The horn turns a servo's shaft motion into the push and pull of a 1.2 mm wire rod. Users choose the hole and the direction, so offer several radii, out to at least 15 mm, on four sides.

Set z=0 at the horn's lower end, in millimetres. The steel shaft ends at z=2.5 and has a 25-tooth spline, ⌀5.9, module 0.22, 30°, with an M3 thread 6.7 deep in its end. The screw is M3×8 with a ⌀6.9 collar. The servo's case lies at z=-1.1 and must not be touched.

Stall torque is 0.44 N m, either way. The horn must sit without play and still come off by hand after the screw is out. It is used outdoors and travels fitted, in a postal pack. 100,000 a year.

Four arms at right angles, each with 1.4 mm holes at 7.5, 10.5, 13.5 and 16.5 mm, give the choice of sides and radii. Moulded PA6-GF30 is stiff, and gives enough to grip a steel spline.

At the outermost hole stall means 440 / 16.5 = 27 N. The arms are 2.5 mm thick and 7.8 mm wide at the root, tapering to a 2 mm tip radius. Across the innermost hole the bending stress is about 10 MPa, which leaves plenty for rough handling.

The socket is 0.03 mm tight on the spline's flanks and tips, which takes out the play. It is 2.5 mm deep and its floor rests on the shaft's end, so the screw can't pull the hub onto the case. The torque puts about 10 MPa on the socket's teeth. A chamfer at the mouth helps to find them.

The hub tapers by 5° from ⌀8.4. On top, a well surrounds a raised ⌀6.7 seat for the screw's collar. The screw reaches 3.6 mm into the shaft.

The model, in build123d:

```python
"""Horn."""

import math
from collections import namedtuple
from build123d import *

DRAFT = 0.5
LEAD_IN = 0.3
Gear = namedtuple("Gear", "module teeth shift tip_d thinning angle", defaults=[20])
EDGE = 0.1
SPLINE = Gear(0.22, 25, 0, 5.9, 0.03, 30)  # the hobby servos' 25-tooth spline of 5.9 mm
SHAFT_TIP = 33.5
SPLINE_LEAD = 0.2
HORN_Z = 31
HORN_H = 7
HORN_T = 2.5
ARM_ROOT_W, ARM_ROOT_L, ARM_TIP_R, ARM_FILLET = 7.8, 8.2, 2, 1.8
HORN_HOLES, HORN_HOLE_D = (7.5, 10.5, 13.5, 16.5), 1.4
HUB_D, HUB_DRAFT = 8.4, 5
HORN_BORE = 3.1
SOCKET_ROOT_D = 5.3
SOCKET_GRIP = 0.03
WELL_D, WELL_DEPTH, SEAT_D, SEAT_DEPTH = 8.7, 1, 6.7, 0.1


def level(z):
    return Plane.XY.offset(z)


def lean(height, angle=DRAFT):
    return height * math.tan(math.radians(angle))


def polar(r, degrees):
    return r * math.cos(math.radians(degrees)), r * math.sin(math.radians(degrees))


def root_d(gear):
    return gear.module * (gear.teeth + 2 * gear.shift - 2.5)


def flank(gear, inner_d):
    """Radius and half angle of a tooth at five points of its involute."""
    alpha, pitch_d = math.radians(gear.angle), gear.module * gear.teeth
    base_d = pitch_d * math.cos(alpha)
    half = (math.pi / 2 + 2 * gear.shift * math.tan(alpha)) / gear.teeth - gear.thinning / pitch_d + math.tan(alpha) - alpha
    start, end = (math.sqrt((max(d, base_d) / base_d) ** 2 - 1) for d in (inner_d, gear.tip_d))
    rolls = [math.sqrt(start ** 2 + (end ** 2 - start ** 2) * k / 4) for k in range(5)]
    return [(base_d / 2 * math.hypot(1, t), math.degrees(half - t + math.atan(t))) for t in rolls]


def toothed(gear, inner_d=None):
    """The outline of a gear, with a tooth on +x."""
    inner_d, pitch = inner_d or root_d(gear), 360 / gear.teeth
    points, edges = flank(gear, inner_d), []
    (foot_r, foot), (tip_r, tip), root_r = points[0], points[-1], inner_d / 2
    for a in (k * pitch for k in range(gear.teeth)):
        for side in (-1, 1):
            edges.append(Edge.make_three_point_arc(*(polar(r, a + side * half) for r, half in points[::2])))
            if foot_r > root_r + 1e-6:
                edges.append(Edge.make_line(polar(root_r, a + side * foot), polar(foot_r, a + side * foot)))
        edges.append(Edge.make_three_point_arc(*(polar(tip_r, a + t) for t in (-tip, 0, tip))))
        edges.append(Edge.make_three_point_arc(*(polar(root_r, a + t) for t in (foot, pitch / 2, pitch - foot))))
    face = Face(Wire(edges))
    return face if face.normal_at().Z > 0 else -face


def drafted(places, d, z0, z1, angle=DRAFT):
    """Round bosses or core pins, d across at z0 and narrowing toward z1."""
    way, height = (0, 0, math.copysign(1, z1 - z0)), abs(z1 - z0)
    return [Solid.make_cone(d / 2, d / 2 - lean(height, angle), height, Plane((x, y, z0), z_dir=way)) for x, y in places]


reach, socket = HORN_HOLES[-1], SHAFT_TIP - HORN_Z
tip = polar(ARM_TIP_R, 90 - math.degrees(math.atan2(ARM_ROOT_W / 2 - ARM_TIP_R, reach - ARM_ROOT_L)))
with BuildPart() as horn:
    with BuildSketch(level(HORN_H - HORN_T)) as star:
        with BuildSketch(mode=Mode.PRIVATE) as arm:
            with BuildLine():
                Polyline((reach + tip[0], tip[1]), (ARM_ROOT_L, ARM_ROOT_W / 2), (0, ARM_ROOT_W / 2), (0, -ARM_ROOT_W / 2), (ARM_ROOT_L, -ARM_ROOT_W / 2), (reach + tip[0], -tip[1]))
                ThreePointArc((reach + tip[0], -tip[1]), (reach + ARM_TIP_R, 0), (reach + tip[0], tip[1]))
            make_face()
            fillet(arm.vertices().filter_by_position(Axis.X, ARM_ROOT_L - 1, ARM_ROOT_L + 1), 6)
        with PolarLocations(0, 4):
            add(arm.sketch)
        fillet(star.vertices().sort_by_distance((0, 0, 0))[:4], ARM_FILLET)
    extrude(amount=HORN_T)
    fillet(horn.edges().group_by(Axis.Z)[-1], 0.15)
    add(drafted([(0, 0)], HUB_D, HORN_H - HORN_T, 0, HUB_DRAFT))
    chamfer(horn.edges().group_by(Axis.Z)[0], LEAD_IN)
    with BuildSketch(level(HORN_H - HORN_T)):
        for r in HORN_HOLES:
            with PolarLocations(r, 4):
                Circle(HORN_HOLE_D / 2)
    extrude(amount=HORN_T, mode=Mode.SUBTRACT)
    # A well round the screw's seat
    with BuildSketch(level(HORN_H)):
        Circle(WELL_D / 2)
    extrude(amount=-WELL_DEPTH, taper=HUB_DRAFT, mode=Mode.SUBTRACT)
    add(drafted([(0, 0)], SEAT_D, HORN_H - WELL_DEPTH, HORN_H - SEAT_DEPTH, HUB_DRAFT))
    # Splined socket and screw hole
    extrude(toothed(SPLINE._replace(tip_d=SPLINE.tip_d - SOCKET_GRIP, thinning=SPLINE.thinning + SOCKET_GRIP), SOCKET_ROOT_D), socket, mode=Mode.SUBTRACT)
    add(drafted([(0, 0)], SPLINE.tip_d + EDGE, 0, SPLINE_LEAD, 62), mode=Mode.SUBTRACT)
    add(drafted([(0, 0)], HORN_BORE + 2 * lean(HORN_H - socket), HORN_H, socket), mode=Mode.SUBTRACT)

result = horn.part
```
